- Closes the wire channel in a drone's front arm, which is glass-filled nylon.
- Datum: the arm's centreline, x from the hinge end toward the motor, y to the back, z up; mm.
- The opening lies in the plane y = −2, from x 8.5 to 68.5. Its upper edge falls from z 3.7 to 2.9. Below it is open to the arm's underside, at z −4.7 to −5.6. Its upper corners have a radius of 3 at the hinge end and 2.6 at the motor end; below z −4 both ends curve inward with a radius of 3.
- The opening's walls slant: they come forward 29.5° toward the hinge, and flare by 1°.
- Ledges in that plane: 1.2 wide at the hinge end, 1 at the motor end, 0.3 above, 0.9 below.
- The arm's skin, to be continued flush, is at y −3.7 to −4.5.
- The wires stay behind y = −1.
- Carries no set load, but must not rattle or drop off in a bad landing. Every gram counts.
- Yearly need: 500,000.

The cover completes the arm's skin, so it takes the arm's own material, PA6-GF30: both then shrink, swell and colour alike. It is injection moulded, since the outer face is curved along its whole length.

Its outside continues the arm's surface. The ends and the upper edge follow the opening's 29.5° slant, with 0.05 mm left all round for glue. There are no screws or clips; the ledges are too narrow for them, and a glued edge can't rattle.

Filling the space from the split plane to the skin would make it about 1.7 mm thick. A hollow 0.7 mm deep in the back brings most of it down to about 1 mm, which saves mass. It doesn't rule out sink marks: the rim stays 1.7 mm thick, about 2 at the hinge end, and cools last, so look for them there on the first mouldings. The hollow stops 2 mm short of each end and has sloping sides, so a full-depth rim remains to sit on the ledges.

CAD program (FreeCAD, mm):

```python
"""Left front cover.

It is drawn from the brief's datum; BEAM then turns it 29.5 degrees about z and moves it 7.6 along y, into the frame of the arm's hinge.
"""

import math
import FreeCAD as App
import Part
from FreeCAD import Vector

BOND = 0.05  # a line of glue
BEAM_AT, BEAM_YAW = 7.6, 29.5
FRONT_BEAM = [(-2.5, 4.2, -2.5, -4.4, -3, 1.4), (1, 4.9, 1, -5.8, -5.6, 3.2), (4.5, 4.9, 4.5, -5.9, -5.2, 3.6), (9, 4.8, 9, -5.5, -4.1, 3.7), (15, 4.7, 15, -5.1, -3.8, 3.7), (40, 4.4, 40, -5.2, -3.7, 3.6), (66, 4, 66, -5.3, -3.7, 3.7),
              (70, 3.7, 70, -4.4, -4, 5.2), (73.5, 3.6, 73.5, -4.2, -4.4, 8.8), (80, 3.6, 80, -4.2, -4.6, 11.2), (86, 3.5, 85.5, -4.2, -4.6, 9.4), (91, 3.1, 88.8, -4.5, -4.7, 6.8), (96.6, 2.5, 90.8, -5.3, -4.8, 6.4),
              (98.2, 1.1, 92, -7.2, -4.8, 6.3), (98.3, -3.4, 92.8, -10.6, -4.8, 6.2), (98.3, -12, 93.2, -18.5, -4.8, 6.1), (98.3, -21.5, 93.5, -27, -4.8, 6.1), (98.3, -27.5, 93.7, -32.5, -4.8, 6.1)]
FRONT_COVER, COVER_SPLIT = (8.5, 68.5), -2


def sin(degrees):
    return math.sin(math.radians(degrees))


def cos(degrees):
    return math.cos(math.radians(degrees))


def tan(degrees):
    return math.tan(math.radians(degrees))


BEAM = App.Placement(Vector(0, BEAM_AT, 0), App.Rotation(Vector(0, 0, 1), BEAM_YAW))


def inset(points, by):
    """A convex, anticlockwise outline of (x, z, corner radius) drawn in by that much."""
    corners = [Vector(x, 0, z) for x, z, radius in points]
    out = []
    for k, p in enumerate(points):
        a = (corners[k] - corners[k - 1]).normalize()
        b = (corners[(k + 1) % len(points)] - corners[k]).normalize()
        moved = corners[k] + Vector(-(a.z + b.z), 0, a.x + b.x) * (by / (1 + a.dot(b)))
        out.append((moved.x, moved.z, max(p[2] - by, 0.2)))
    return out


def outline(points, at):
    """A wire parallel to the XZ plane from corners (x, z, radius), with its origin at that point."""
    corners, runs = [at + Vector(x, 0, z) for x, z, radius in points], []
    for k, p in enumerate(points):
        a = (corners[k - 1] - corners[k]).normalize()
        b = (corners[(k + 1) % len(points)] - corners[k]).normalize()
        radius, half = p[2], math.degrees(a.getAngle(b)) / 2
        runs.append([corners[k] + a * (radius / tan(half)),
                     corners[k] + (a + b).normalize() * (radius / sin(half) - radius),
                     corners[k] + b * (radius / tan(half))])
    edges = []
    for run, following in zip(runs, runs[1:] + runs[:1]):
        edges.append(Part.Arc(*run).toShape())
        edges.append(Part.LineSegment(run[-1], following[0]).toShape())
    return Part.Wire(edges)


def blend(rows, count):
    """Rows at even steps, on curves that pass through the given ones and never overshoot them."""
    steps = [math.hypot(b[0] - a[0], max(abs(v - u) for u, v in zip(a[1:], b[1:]))) for a, b in zip(rows, rows[1:])]
    rates = [[(v - u) / h for u, v in zip(a, b)] for a, b, h in zip(rows, rows[1:], steps)]
    slopes = [rates[0], *([2 * p * q / (p + q) if p * q > 0 else 0 for p, q in zip(a, b)] for a, b in zip(rates, rates[1:])), rates[-1]]
    out = []
    for i in range(count):
        s, k = i * sum(steps) / (count - 1), 0
        while k < len(steps) - 1 and s > steps[k]:
            s, k = s - steps[k], k + 1
        t, h = s / steps[k], steps[k]
        out.append([(1 + 2 * t) * (1 - t) ** 2 * a + t * (1 - t) ** 2 * h * p + t * t * (3 - 2 * t) * b + t * t * (t - 1) * h * q for a, b, p, q in zip(rows[k], rows[k + 1], slopes[k], slopes[k + 1])])
    return out


def ring(points, arcs):
    """A smooth closed curve inside its control points, in so many arcs; these meet in the middle of straight runs."""
    step, closed = len(points) // arcs, [*points, points[0]]
    edges = []
    for k in range(0, len(points), step):
        curve = Part.BSplineCurve()
        curve.buildFromPolesMultsKnots(closed[k:k + step + 1], [4] + [1] * (step - 3) + [4], list(range(step - 1)), False, 3)
        edges.append(curve.toShape())
    return Part.Wire(edges)


def beam(rows, count):
    """An arm's beam: crowned all round, so that it leaves the mould either way."""
    sections = []
    for x1, z1, x0, z0, y0, y1 in blend(rows, count):
        belly, up = Vector(x0, 0, z0), Vector(x1 - x0, 0, z1 - z0)
        w, h, r, crown = (y1 - y0) / 2, up.Length / 2, min(1.6, up.Length / 4), 0.12
        quarter = [(w, 0), (w, 0.3), (w - crown, h - r), (w - 2 * crown, h - 2 * crown), (w - r, h - crown), (0.5, h), (0, h)]
        around = [(a * u, b * v) for a, b, way in ((1, 1, 1), (-1, 1, -1), (-1, -1, 1), (1, -1, -1)) for u, v in quarter[::way][:-1]]
        sections.append([belly + up * ((h + v) / (2 * h)) + Vector(0, y0 + w + u, 0) for u, v in around])
    return Part.makeLoft([ring(points, 4) for points in sections], True, False, False, 8)


def through_front(points, y0, y1, draft=0):
    """A side view of the front beam (x, z, radius) at the cover's split, carried along the hinge's direction from y0 to y1 across the beam."""
    def at(y, by):
        return outline(inset(points, by), Vector((y - COVER_SPLIT) * tan(BEAM_YAW), y, 0))

    return Part.makeLoft([at(y0, 0), at(y1, abs(y1 - y0) * tan(draft) / cos(BEAM_YAW))], True, True)


def front_window(play=0.0):
    return through_front(inset([(FRONT_COVER[0], -7, 3), (FRONT_COVER[1], -7, 3), (FRONT_COVER[1], 2.9, 2.6), (FRONT_COVER[0], 3.7, 3)], play), COVER_SPLIT - play, -6, -1)


def make_left_front_cover():
    cover = beam(FRONT_BEAM, 60).common(front_window(BOND))
    cover = cover.cut(through_front([(FRONT_COVER[0] + 2, -4, 1.2), (FRONT_COVER[1] - 2, -4, 1.2), (FRONT_COVER[1] - 2, 2, 1.2), (FRONT_COVER[0] + 2, 2.7, 1.2)], COVER_SPLIT, COVER_SPLIT - 0.75, 30))
    cover.Placement = BEAM
    return cover


result = make_left_front_cover()
Part.show(result)
```
